Background: a delivery robot backs onto a dock and charges through two metal faces on its rear, one above the other. This part is one such face.

Requirements:
- Carry 5 A from a sprung dock contact to a cable lug behind the mounting block.
- Sit on a flat plastic seat sunk 1 mm into the block, and stand proud of it so that the dock touches metal first.
- The seat has two 4.5 mm holes, 35 mm to each side of its centre, for M4 threads. Nothing may stand out in front.
- Stay within 100 x 20 mm; the other face is centred 30 mm away, with a sensor between.
- Forgive a robot that docks off centre.
- Keep a clean contact through daily docking and wiping. 400 a year.

The contact has to be long, flat and free of screw heads. The strip is 90 x 14 mm with round ends. Its length takes up sideways docking error, and its width leaves 16 mm between the two strips.

Copper conducts far more than 5 A needs: even beside a hole, 10 x 3 mm remains. The 3 mm thickness leaves the face 2 mm proud of the block and gives clinch studs a firm hold. They go into two 4 mm holes, 70 mm apart, so the threads point backward and the front stays smooth.

The outline is laser cut, so no tool is needed. The strip is then tumbled to take off sharp edges and nickel plated, because bare copper would tarnish.

CAD program (FreeCAD, mm):

```python
"""Contact strip."""

import FreeCAD as App
import Part
from FreeCAD import Vector

SIDES = (1, -1)
FAR = 1500
STUD_D = 4
STRIP = (90, 14, 3)
STRIP_STUDS = 70


def pair(pitch):
    return [(side * pitch / 2, 0) for side in SIDES]


def slot(length, width, thickness):
    """Round-ended plate with its top at z = 0."""
    r = width / 2
    x = length / 2 - r
    z = -thickness
    outline = Part.Wire([
        Part.LineSegment(Vector(-x, -r, z), Vector(x, -r, z)).toShape(),
        Part.Arc(Vector(x, -r, z), Vector(x + r, 0, z), Vector(x, r, z)).toShape(),
        Part.LineSegment(Vector(x, r, z), Vector(-x, r, z)).toShape(),
        Part.Arc(Vector(-x, r, z), Vector(-x - r, 0, z), Vector(-x, -r, z)).toShape(),
    ])
    return Part.Face(outline).extrude(Vector(0, 0, thickness))


def drill(part, spots, d, depth=FAR):
    """Holes in the part, reaching depth to both sides of z = 0."""
    for x, y in spots:
        part = part.cut(Part.makeCylinder(d / 2, 2 * depth, Vector(x, y, -depth)))
    return part


strip = slot(*STRIP)
strip = drill(strip, pair(STRIP_STUDS), STUD_D)

result = strip
Part.show(result)
```
